Crews open this panel with bare hands, outdoors, at each change of a quadcopter's 2.49 kg battery, and nothing may drop off. With x aft and y sideways from the aircraft's centre and z up from the ground, the tail's face lies at x = 150.5 at z = 386, runs forward 0.325 mm per mm below that and aft 0.025 above, round an opening up to 94.6 mm wide to z = 385.5 and 64 mm wide on to z = 401.5. Below z = 334 the battery tray's cheeks stand 94.8 mm apart; its floor, z = 316 to 318.2, has two slots 20.6 mm wide, from x = 127.5 to 130.8, centred at y = ±26. M3 threads start at x = 146, y = ±39, z = 393.5, and foam pads at y = ±35, z = 338 press on the panel with up to 75 N in a 3 g shock; yearly need 1,000.

Two slots below and two threads above suggest a door that hooks in at its foot and is screwed at its head. Two tongues, 20 mm wide and 1.8 mm thick, drop into the slots and take the pads' push close to where it acts. At the top, two holes are tapped M3: a waisted thumb screw is driven through the thread and then hangs captive in the door.

The panel follows the tail's bend and is 98.4 mm wide, so it laps the opening on both sides. Below z = 338 it narrows to 93.8 mm to pass between the tray's cheeks. It ends at z = 404, above the upper opening.

Glass-filled nylon, moulded, gives bend, tongues and ribs in one shot and is tough at a thin wall. Two upright ribs, about 5 mm deep and at the panel 1.8 mm thick at the top and 1.4 mm at the foot, stiffen it at y = ±22, clear of the pads.

CAD program (CadQuery, mm):

```python
"""Battery door."""

import math
import cadquery as cq

DRAFT = 0.6
CREASE_Z = 386
KEEL_Z = 334
CREASE_X, END_SLOPE = 150.5, 0.325  # nose and tail lean in below the crease
BAY_HALF, BAY_TOP = 46.7, 385.5  # battery opening in the tail
DOOR_SCREWS = [(y, 393.5) for y in (-39, 39)]
TRAY_Z = 316
TRAY_WALL = 2.2
DOOR_T, DOOR_TOP, DOOR_RIB, TONGUE_Y, TONGUE_W = 2, 404, (22, 5), 26, 20
BATTERY_Z = TRAY_Z + TRAY_WALL


def tan(degrees):
    return math.tan(math.radians(degrees))


def end_x(z):
    return CREASE_X - (CREASE_Z - z) * END_SLOPE


def door_profile(low, inner=0.1, outer=DOOR_T, top=DOOR_TOP):
    way = [(end_x(low), low), (CREASE_X, CREASE_Z), (CREASE_X + (top - CREASE_Z) * 0.025, top)]
    return [(x + outer, z) for x, z in way] + [(x + inner, z) for x, z in way[::-1]]


def door_moulding():
    sill = BATTERY_Z + 0.1
    door = cq.Workplane("XZ").polyline(door_profile(sill)).close().extrude(BAY_HALF + 2.5, both=True)

    corners = (
        cq.Workplane("XY", origin=(130, 0, sill - 1))
        .pushPoints([(0, side * (46.9 + 60) / 2) for side in (-1, 1)])
        .rect(20, 60 - 46.9)
        .extrude(KEEL_Z + 0.1 + 4 - (sill - 1))
    )
    door = door.cut(corners)

    tongue = [(end_x(z) + by, z) for z, by in ((TRAY_Z + 0.2, 0.1), (TRAY_Z + 0.2, DOOR_T), (sill, DOOR_T), (sill, 0.1))]
    for y in (-TONGUE_Y, TONGUE_Y):
        door = door.union(cq.Workplane("XZ", origin=(0, y, 0)).polyline(tongue).close().extrude(TONGUE_W / 2, both=True))

    rib_limit = cq.Workplane("XZ").polyline(door_profile(sill, -DOOR_RIB[1], 1)).close().extrude(BAY_HALF, both=True)
    low, high = sill + 3, BAY_TOP - 6
    depth = CREASE_X - 120
    narrowing = 2 * depth * tan(DRAFT)
    for y in (-DOOR_RIB[0], DOOR_RIB[0]):
        rib = (
            cq.Workplane("YZ", origin=(CREASE_X, y, (low + high) / 2))
            .rect(1.8, high - low)
            .workplane(offset=-depth)
            .rect(1.8 - narrowing, high - low - narrowing)
            .loft(ruled=True)
        )
        door = door.union(rib.intersect(rib_limit))
    return door


# tapped, so that the waisted screws stay in the door
screw_holes = cq.Workplane("YZ", origin=(149, 0, 0)).pushPoints(DOOR_SCREWS).circle(3 / 2).extrude(7)

result = door_moulding().cut(screw_holes)
```
